- Tray of a weatherproof electrics box on a field robot; 5 a year.
- Datum: outer face of its rear wall, centre line, underside.
- It stands on a shelf with M6 threads at x 22 and 72, y ±60. The shelf ends at x 88.
- Cover: inner faces at y ±148 and x 208; roof at height 78, with 6 mm foam to be squeezed to 4 mm. M4 screws enter the sides at x 35 and 175, height 15.
- Inside, on M3: controller, 76 x 126 mm pattern round (77, 72); motor driver, 60 x 80 mm round (77, -85); terminal block, two screws 40 mm apart along x round (77, -18).
- Cables below: M12 glands at (146, ±24), M16 at (146, ±62). Through the rear: M12 at y -78, -52 and -10, height 42.
- Glued blocks can fill open corners.

The cover overlaps like a lid, so the tray needs walls that stand close inside it and meet its foam. All four walls are folded up from one 2 mm aluminium sheet. At five a year that avoids any tool, and aluminium keeps the tray light.

The walls are 74 mm high, which leaves 4 mm under the roof for the foam. Sides and front stop 0.5 mm short of the cover. That allows for powder coat and for the scatter of the folds.

Two folds cannot meet at a corner without tearing, so the walls end short there and the gaps are left for the glued blocks.

M3 pillars and the cover's M4 nuts are pressed in, so each unit goes in from above with one tool. The lower glands sit at x 146, beyond the shelf, where their nuts and cables are free. Clearance holes of 6.6 mm over the shelf take the mounting screws.

The part in OpenSCAD (millimetres):

```openscad
/*
Front box base. A tray whose four walls reach up to the gasket in the cover.

The outer face of the rear wall lies at x = 680, so take 680 off for the brief's x; the underside is at z = 0.
*/

$fn = 96;
eps = 0.01;

SIDES = [-1, 1];
CLEAR_6 = 6.6;
CLINCH_4 = 5.4;  // self-clinching nuts: hole
COVER_GASKET_SET = 4;
BOX_X = [680, 890];
BOX_Y = 150;
BOX_Z = 370;
BOX_TOP = 450;
BOX_T = 2;
BOX_SCREWS = [for (x = [702, 752], y = [-60, 60]) [x, y]];
COVER_SCREWS = [715, 855];
COVER_SCREW_UP = 15;
COVER_PLAY = 0.5;  // between the tray's sides and front and the cover, for the powder coat and the scatter of the folds
CONTROLLER = [86, 136, 25];
CONTROLLER_AT = [757, 72];
DRIVER = [70, 90, 26];
DRIVER_AT = [757, -85];
TERMINAL = [48, 16, 16];
TERMINAL_AT = [757, -18];
UNIT_INSET = 5;
PILLAR_D = 4.2;
GLAND_HOLE = 12.4;
MOTOR_GLAND_HOLE = 16.4;
FLOOR_GLANDS = [for (s = SIDES) [826, s * 24]];
MOTOR_GLANDS = [for (s = SIDES) [826, s * 62]];
WALL_GLANDS = [for (y = [-78, -52, -10]) [y, 412]];

function polar(radius, degrees, centre = [0, 0]) =
    centre + radius * [cos(degrees), sin(degrees)];

function corners(size, inset, centre = [0, 0]) =
    [for (i = [-1, 1], j = [-1, 1])
        centre + [i * (size[0] / 2 - inset), j * (size[1] / 2 - inset)]];

TERMINAL_SCREWS = [for (way = [1, -1]) [way * (TERMINAL[0] / 2 - 4), 0]];
PILLARS = concat(
    corners(CONTROLLER, UNIT_INSET, CONTROLLER_AT),
    corners(DRIVER, UNIT_INSET, DRIVER_AT),
    [for (p = TERMINAL_SCREWS) TERMINAL_AT + p]
);
TRAY_X = [BOX_X[0], BOX_X[1] - BOX_T - COVER_PLAY];
TRAY_Y = BOX_Y - BOX_T - COVER_PLAY;
TRAY_H = BOX_TOP - BOX_Z - BOX_T - COVER_GASKET_SET;

x0 = TRAY_X[0] + 2 * BOX_T;
x1 = TRAY_X[1] - 2 * BOX_T;
half = TRAY_Y - 2 * BOX_T;

// Folds a flange up from the flat's edge start-end, which has the flat on its left; inside radius t.
// The profile runs on into the flat by t.
module flange(start, end, height, t) {
    way = end - start;
    step = 360 / $fn;
    translate(end)
        rotate([90, 0, atan2(way[1], way[0]) - 90])
            linear_extrude(norm(way))
                polygon(concat(
                    [[-t, 0]],
                    [for (a = [-90 : step : 0]) polar(2 * t, a, [0, 2 * t])],
                    [[2 * t, height], [t, height]],
                    [for (a = [0 : -step : -90]) polar(t, a, [0, 2 * t])],
                    [[-t, t]]
                ));
}

// Round holes at points of the XY plane, from z = 0 up or centred on it.
module holes(points, d, h, center = false) {
    for (p = points)
        translate(p)
            cylinder(d = d, h = h, center = center);
}

// A box between the limits x, y and z.
module block(x, y, z) {
    translate([x[0], y[0], z[0]])
        cube([x[1] - x[0], y[1] - y[0], z[1] - z[0]]);
}

difference() {
    union() {
        block([x0, x1], [-half, half], [0, BOX_T]);
        flange([x0 + BOX_T, -half], [x1 - BOX_T, -half], TRAY_H, BOX_T);
        flange([x1, BOX_T - half], [x1, half - BOX_T], TRAY_H, BOX_T);
        flange([x1 - BOX_T, half], [x0 + BOX_T, half], TRAY_H, BOX_T);
        flange([x0, half - BOX_T], [x0, BOX_T - half], TRAY_H, BOX_T);
    }

    translate([0, 0, -eps]) {
        holes(BOX_SCREWS, CLEAR_6, BOX_T + 2 * eps);
        holes(PILLARS, PILLAR_D, BOX_T + 2 * eps);
        holes(FLOOR_GLANDS, GLAND_HOLE, BOX_T + 2 * eps);
        holes(MOTOR_GLANDS, MOTOR_GLAND_HOLE, BOX_T + 2 * eps);
    }

    // holes along x, placed by (y, z)
    translate([TRAY_X[0] - eps, 0, 0])
        rotate([90, 0, 90])
            holes([for (p = WALL_GLANDS) [p[0], p[1] - BOX_Z]], GLAND_HOLE, 2 * BOX_T + eps);

    // holes along y, placed by (x, z)
    rotate([90, 0, 0])
        holes([for (x = COVER_SCREWS) [x, COVER_SCREW_UP]], CLINCH_4, 2 * BOX_Y, center = true);
}
```
